Both shoulders and the neck of a robot turn on the same shaft, 300 a year. Distances run outward along the axis from the inner face of the plate that carries it, in mm.

- Two sealed bearings, 30 × 42 × 7, lie at −35 to −28 and −3.1 to 3.9, with a 24.9 spacer between the inner rings. The shaft must hold both rings endways.
- A gear or pulley, bore 34 and 12 wide, sits at 15 to 27. It is fixed by four M5 screws on a 44 circle, put in from the plate's side.
- A steel yoke with a 25 hole, at least 3 thick, seats at 61 on four M5 screws on a 44 circle.
- Cables with plugs pass through the middle, lined at the outer end by an 18 mm push-in bush.
- Shoulder: 33 N·m of torque; 100 N down at 203 beyond the near bearing, plus the arm's 44 N at about 133.

The cable sets the bore at 18 mm, to suit the bush, and the bearings set 30 mm outside. That 6 mm wall is ample. At the near bearing the bending moment is 20.3 + 5.9 = 26 N·m. The section modulus is about 2,300 mm³, so bending gives about 11 MPa. The 33 N·m of torque passes from gear to yoke through the flange, outside the bearings. C45 is chosen for its threads and seats, turned in one piece and blackened.

- A shoulder at 3.9 mm stops the near bearing. A circlip groove behind the far one holds the stack.
- Between the seats the shaft is relieved to 29.6 mm, so the first bearing, once pressed over the far seat, slides freely until it is pressed onto its own.
- The gear centres on a 33.96 mm diameter and is screwed against the back of a 54 mm flange.
- That flange is solid up to the yoke's face at 61 mm. Both sets of M5 threads, 10 mm deep, are cut in it, turned 45° to each other.
- A 24.95 mm spigot, 2.8 mm long, centres the yoke without standing proud of a 3 mm plate.

The part in build123d (millimetres):

```python
"""Hollow shaft."""

import math
from build123d import *

HUB_PCD = 44
SEAT, GEAR_SEAT, SHAFT_END = 3.9, 27, 61  # along a hollow shaft, from its plate's inner face
PITCHES = {3: 0.5, 4: 0.7, 5: 0.8, 6: 1, 8: 1.25}
CUT = Mode.SUBTRACT


def sin(a):
    return math.sin(math.radians(a))


def cos(a):
    return math.cos(math.radians(a))


def circle_of(pcd, count=4, start=45):
    return [(pcd / 2 * cos(start + 360 * k / count), pcd / 2 * sin(start + 360 * k / count)) for k in range(count)]


def outline(points):
    """A face through corners (x, y) or (x, y, radius)."""
    at, bends = [Vector(*p[:2]) for p in points], []
    for k, p in enumerate(points):
        a, b = (at[k - 1] - at[k]).normalized(), (at[(k + 1) % len(at)] - at[k]).normalized()
        half, r = math.acos(max(-1, min(1, a.dot(b)))) / 2, p[2] if len(p) > 2 else 0
        bends.append((at[k] + a * r / math.tan(half), at[k] + (a + b).normalized() * r * (1 / math.sin(half) - 1), at[k] + b * r / math.tan(half)) if r else (at[k],) * 3)
    edges = []
    for (a, m, b), (c, _, _) in zip(bends, bends[1:] + bends[:1]):
        if (a - b).length > 1e-6:
            edges.append(Edge.make_three_point_arc(a, m, b))
        if (b - c).length > 1e-6:
            edges.append(Edge.make_line(b, c))
    face = Face(Wire(edges))
    return face if face.normal_at().Z > 0 else -face


def turned(profile):
    """A solid of revolution about z through (diameter, z)."""
    return Solid.revolve(Plane.XZ * outline([(p[0] / 2, *p[1:]) for p in profile]), 360, Axis.Z)


def blind(d, depth):
    """A blind tapped hole below z = 0: the thread, then the tap drill and its point."""
    core, end = round(d - PITCHES[d], 1), depth + 3 * PITCHES[d]
    return turned([(0, 0), (d, 0), (d, -depth), (core, -depth), (core, -end), (0, -end - core * 0.3)])


def taps(d, depth, points, plane):
    """Cuts blind tapped holes into the face that lies on the plane."""
    add([plane.location * Pos(*p) * blind(d, depth) for p in points], mode=CUT)


SHAFT_SEAT = 30.01  # k6, for 6806 bearings
SHAFT_OUT = [(29, -40), (SHAFT_SEAT, -39.5), (SHAFT_SEAT, SEAT), (33.2, SEAT), (33.96, SEAT + 0.4), (33.96, GEAR_SEAT), (54, GEAR_SEAT), (54, SHAFT_END), (24.95, SHAFT_END), (24.95, SHAFT_END + 2.3), (24, SHAFT_END + 2.8)]
SHAFT_IN = [(18, -40), (18, SHAFT_END + 2.8)]
RING_GROOVE, SHAFT_RELIEF = (28.6, -36.7, -35.1), (29.6, -26, -5)  # DIN 471; the first bearing slides over the relief


def lathed(outside, inside=None):
    with BuildPart() as part:
        with BuildSketch(Plane.XZ):
            add(outline([(d / 2, z) for d, z in outside + (inside or [(0, outside[0][1]), (0, outside[-1][1])])[::-1]]))
        revolve(axis=Axis.Z)
    return part.part


def groove(d, z0, z1):
    add(turned([(d, z0), (d + 10, z0), (d + 10, z1), (d, z1)]), mode=CUT)


with BuildPart() as part:
    add(lathed(SHAFT_OUT, SHAFT_IN))
    groove(*RING_GROOVE)
    d, z0, z1 = SHAFT_RELIEF
    add(turned([(d, z0), (d, z1), (d + 1, z1 + 2), (d + 1, z0 - 2)]), mode=CUT)
    taps(5, 10, circle_of(HUB_PCD), Plane.XY.offset(SHAFT_END))
    taps(5, 10, circle_of(HUB_PCD, start=0), Plane.YX.offset(-GEAR_SEAT))

result = part.part
```
